When an installer wires a gas flowmeter's connection head, a screwdriver or loose strand must not reach the circuit board, yet the cable terminal has to stay open; 3,000 guards a year are needed for this. The board is a disc of 52 mm radius, cut by a flat 16 mm from its centre, and the terminal needs a free area 24 mm wide and 13 mm deep at the middle of that flat. Measured from the direction opposite the flat, M4 screws with 9 mm washers hold the board at 0°, 100° and 260° on a radius of 46.5 mm; the circuit needs 4.5 mm of clear height, the head's wall stands at 53.5 mm radius, and the air inside can reach about 85 °C.

A shallow hood in the outline of the board covers the circuit, with a bay of 24 x 13 mm cut out for the terminal. The hood's wall follows the bay, so a slipping screwdriver meets plastic before it meets the circuit.

I mould it in PBT with 30% glass, a flame-retardant grade that stays stiff enough at 85 °C. The walls and roof are 1.5 mm thick, which makes the hood 6 mm high over the 4.5 mm of clear height. The hood's sides lean by 1.5° and nothing undercuts them, so a plain two-part tool releases it.

Three flat ears, 2 mm thick, share the board's own screws through 4.5 mm holes and need no further holes in the board. Round each ear the hood steps back to 5.7 mm from the screw axis. The washer's radius is 4.5 mm, so it lies flat with about 1.2 mm to spare.

The model, in CadQuery:

```python
"""Board cap. Covers the circuit, and leaves only the terminal to the installer."""

from math import cos, radians, sin, tan
import cadquery as cq

DRAFT = 1.5
POST_AT = 46.5
BOARD_ANGLES = (0, 100, 260)
SCREW_CLEAR = 4.5
BOARD_R = 52
BOARD_FLAT = 16
CAP_T, CAP_H, EAR_T, EAR_R, EAR_AT = 1.5, 6, 2, 14, 55
TERMINAL_W, TERMINAL_DEPTH = 24, 13  # the bay that the cap leaves open
LEAN = tan(radians(DRAFT))


def polar(r, angle):
    return r * cos(radians(angle)), r * sin(radians(angle))


BOARD_SCREWS = [polar(POST_AT, angle) for angle in BOARD_ANGLES]


def cap_outline(inset=0, ears=False):
    outline = (
        cq.Sketch()
        # the circle's seam lies on the side that the flat removes
        .push([cq.Location((0, 0, 0), (0, 0, 1), 180)])
        .circle(BOARD_R - inset)
        .reset()
        .push([(inset - BOARD_FLAT - BOARD_R / 2, 0)])
        .rect(BOARD_R, 2 * BOARD_R, mode="s")
        .reset()
        .push([(-BOARD_FLAT, 0)])
        .rect(2 * (TERMINAL_DEPTH + inset), TERMINAL_W + 2 * inset, mode="s")
        .reset()
    )
    if not ears:
        outline = (
            outline.push([polar(EAR_AT, angle) for angle in BOARD_ANGLES])
            .circle(EAR_R + inset, mode="s")
            .reset()
        )
    return outline.vertices().fillet(2).reset()


def drafted(inset, height):
    top = cap_outline(inset + height * LEAN).moved(cq.Location((0, 0, height)))
    return cq.Workplane("XY").placeSketch(cap_outline(inset), top).loft(ruled=True)


foot = cq.Workplane("XY").placeSketch(cap_outline(ears=True)).extrude(EAR_T)
hood = drafted(0.2, CAP_H)
room = drafted(0.2 + CAP_T, CAP_H - CAP_T).faces(">Z").edges().fillet(0.5)
screws = cq.Workplane("XY").pushPoints(BOARD_SCREWS).circle(SCREW_CLEAR / 2).extrude(EAR_T)

result = foot.union(hood).cut(room).cut(screws)
```
